A radar under a spraying drone measures the height above the crop. It must look straight down, but the only free place is a sloping part of the plastic tank. Design what holds it there; 300 a year.

The datum is a line across the tank's underside, with x along it, y forward and z up. From this line the tank's surface falls by 22 degrees towards the rear, and it rises at the same angle towards the front.

Two M4 threaded inserts sit in the surface at x ±24, 14 mm behind the line along the slope. Their steel heads are 8 mm across and flush. The tank shrinks unevenly in making, so they may stand up to half a millimetre off.

The radar weighs 60 g and measures 70 × 50 × 16 mm. Its flat top has M3 threads at x ±26, y = 32 and begins at y = 4. Spray and wash water reach everything.

The radar has to hang level from a surface that slopes by 22 degrees, so one bend of 22 degrees does the whole job. The rear flange lies on the tank, and the front one runs level for 42 mm with the radar screwed under it.

It is 5052-H32 sheet, 1.9 mm thick, laser cut, bent at 2 mm inside radius and anodised against the spray. For a 60 g radar this is stiff without ribs.

The rear flange is 22 mm long. Its holes are 5.5 mm for M4 screws, which takes up inserts that stand off by half a millimetre. The hole's rim still bears on the 8 mm steel head, so the screw clamps metal on metal and does not pull the insert out of the plastic. A large washer covers the hole; a 12 mm one fits between the bend and the edge.

The radar's holes are 3.4 mm. The width of 66 mm leaves 7 mm from their centres to the edge, and the corners are rounded to 4 mm.

The model, in CadQuery:

```python
"""Chin bracket. One flange lies on the tank's chin, and the other holds the terrain radar level."""

import math
import cadquery as cq

M3_CLEAR = 3.4
SHEET, BEND_R = 1.9, 2
TERRAIN_SCREW_AT = (26, 32)
CHIN_BRACKET = (66, 42, 22, 4)
CHIN_SCREW_AT = (24, 14)
CHIN_ANGLE = 22
HANGER_HOLE = 5.5
SIDES = (1, -1)


def polar(radius, heading):
    return radius * math.cos(math.radians(heading)), radius * math.sin(math.radians(heading))


CHIN_SLOPE = cq.Plane(origin=(0, 0, 0), xDir=(1, 0, 0), normal=(0, *polar(1, CHIN_ANGLE + 90)))
TERRAIN_SCREWS = [(side * TERRAIN_SCREW_AT[0], TERRAIN_SCREW_AT[1]) for side in SIDES]
CHIN_SCREWS = [(side * CHIN_SCREW_AT[0], -CHIN_SCREW_AT[1]) for side in SIDES]


def holes(plane, places, d, depth):
    """Holes that go down from each place."""
    return cq.Workplane(plane).pushPoints(places).circle(d / 2).extrude(-depth)


def taper(height, angle):
    return height * math.tan(math.radians(angle))


width, reach, flange, corner = CHIN_BRACKET
heel, inner = polar(-flange, CHIN_ANGLE), (taper(SHEET, CHIN_ANGLE / 2), -SHEET)
across = polar(SHEET, CHIN_ANGLE - 90)
bracket = (
    cq.Workplane("YZ")
    .polyline([(reach, 0), (0, 0), heel, (heel[0] + across[0], heel[1] + across[1]), inner, (reach, -SHEET)])
    .close()
    .extrude(width / 2, both=True)
    .edges(cq.selectors.NearestToPointSelector((0, 0, 0)))
    .fillet(BEND_R + SHEET)
    .edges(cq.selectors.NearestToPointSelector((0, *inner)))
    .fillet(BEND_R)
)
bracket = (
    bracket.edges()
    .filter(lambda edge: edge.geomType() == "LINE" and abs(edge.Length() - SHEET) < 0.01)
    .fillet(corner)
    .cut(holes("XY", TERRAIN_SCREWS, M3_CLEAR, SHEET))
    .cut(holes(CHIN_SLOPE, CHIN_SCREWS, HANGER_HOLE, SHEET))
)

result = bracket
```
